One leg of a gallery sculpture carries electronics. On its flat side we need a carrier for a stack of lamp plates and a small lamp-control board. Positions are radius from the sculpture's axis and height above the plinth, in mm.

What it meets:
- Three M3 bolts in the leg's side at (80.5, 89.5), (65.5, 66) and (80.5, 42).
- The lamp stack: plates with tenons 10 high and 3 long, 16.8 over the whole stack, centred at (66.6, 83). The stack is glued in.
- The control board, 2 g, on a 14 x 14 foam pad centred at (70, 54).
- Bare controller pins beside the leg, from radius 80.5 outward, between heights 49.2 and 85.4. Don't touch them.
- An end plate at radius 85.5.

The piece is on show indoors, and the leg should stay visible behind it. Two a year.

This is a light, flat carrier, so I laser-cut it from 3 mm clear acrylic. That matches the tenons' length and keeps the leg in view.

Three 3.4 mm holes take the bolts. The lamp stack plugs into one slot, 17 x 10.2 mm, which gives its tenons 0.2 mm of play for glue. About 2.4 mm of material remains between the slot and the inner edge.

The outer edge steps back to radius 79 between heights 47 and 86.2, which keeps it 1.5 mm from the ends of the controller's pins. Above and below the step, two lugs reach out to radius 84.5 round the outer bolts and leave at least 1.6 mm of wall at the holes. That least wall is under the upper hole, where the pins set the lug's lower edge: at height 86.2 it passes 0.8 mm above the top one. An edge at 85.6 would leave 2.2 mm of wall but only 0.2 mm of air, and the bolts' 0.2 mm of play in their holes can use that up.

Between the two lower bolts the plate stays plain, so the foam pad has a full flat to stick to. The outline's corners are rounded at 1.5 mm.

The part in FreeCAD (millimetres):

```python
"""Side plate. Carries the lamp stack and the blinker on two of the rear leg's bolts and a screw of its own."""

import FreeCAD as App
import Part
from FreeCAD import Vector

THICK, THIN = 5, 3  # cast acrylic sheet, 4.5 to 5.5 and 3 to 3.3; enter the batch's own thickness, and the slot's length follows
PLAY = 0.2  # of a tab in its window
M1_6 = 1.6
M2 = 2
M3 = 3
M6 = 6
CLEAR = {M1_6: 1.8, M2: 2.4, M3: 3.4, M6: 6.6}  # clearance holes
NUT = {M2: (4, 1.6), M3: (5.5, 2.4), M6: (10, 5.2)}  # ISO 4032: across flats, height
HUB_TOP = 127
HUB_GAP = 2.5
HUB_UPPER = HUB_TOP - THICK
HUB_LOWER = HUB_UPPER - HUB_GAP - THICK
LEG_BOLTS = [(24.5, HUB_LOWER - 5), (80.5, 89.5), (65.5, 66), (80.5, 42)]
LAMP_R = 75
LAMP_Z = 83
LAMP_TENON = 10
LAMP_PLATES = 4
LAMP_STEP = THIN + NUT[M2][1]
LAMP_L = LAMP_PLATES * LAMP_STEP - NUT[M2][1]
SIDE_PLATE = [(56, 63), (60, 45), (77, 38), (84.5, 38), (84.5, 46), (79, 47), (79, 86.2), (84.5, 86.2), (84.5, 96.5), (55.5, 96.5)]


def through(shape, d, *points):
    return shape.cut([Part.makeCylinder(d / 2, THIN + 2, Vector(x, y, -1)) for x, y in points])


outline = Part.makePolygon([Vector(x, y, 0) for x, y in SIDE_PLATE + SIDE_PLATE[:1]])
plate = Part.Face(outline).extrude(Vector(0, 0, THIN))
corners = [e for e in plate.Edges if abs(e.CenterOfMass.z - THIN / 2) < 0.01]
plate = plate.makeFillet(1.5, corners)

window = Part.makeBox(
    LAMP_L + PLAY,
    LAMP_TENON + PLAY,
    THIN + 2,
    Vector(LAMP_R - LAMP_L - PLAY / 2, LAMP_Z - (LAMP_TENON + PLAY) / 2, -1),
)
plate = plate.cut(window)
plate = through(plate, CLEAR[M3], *LEG_BOLTS[1:])

result = plate
Part.show(result)
```
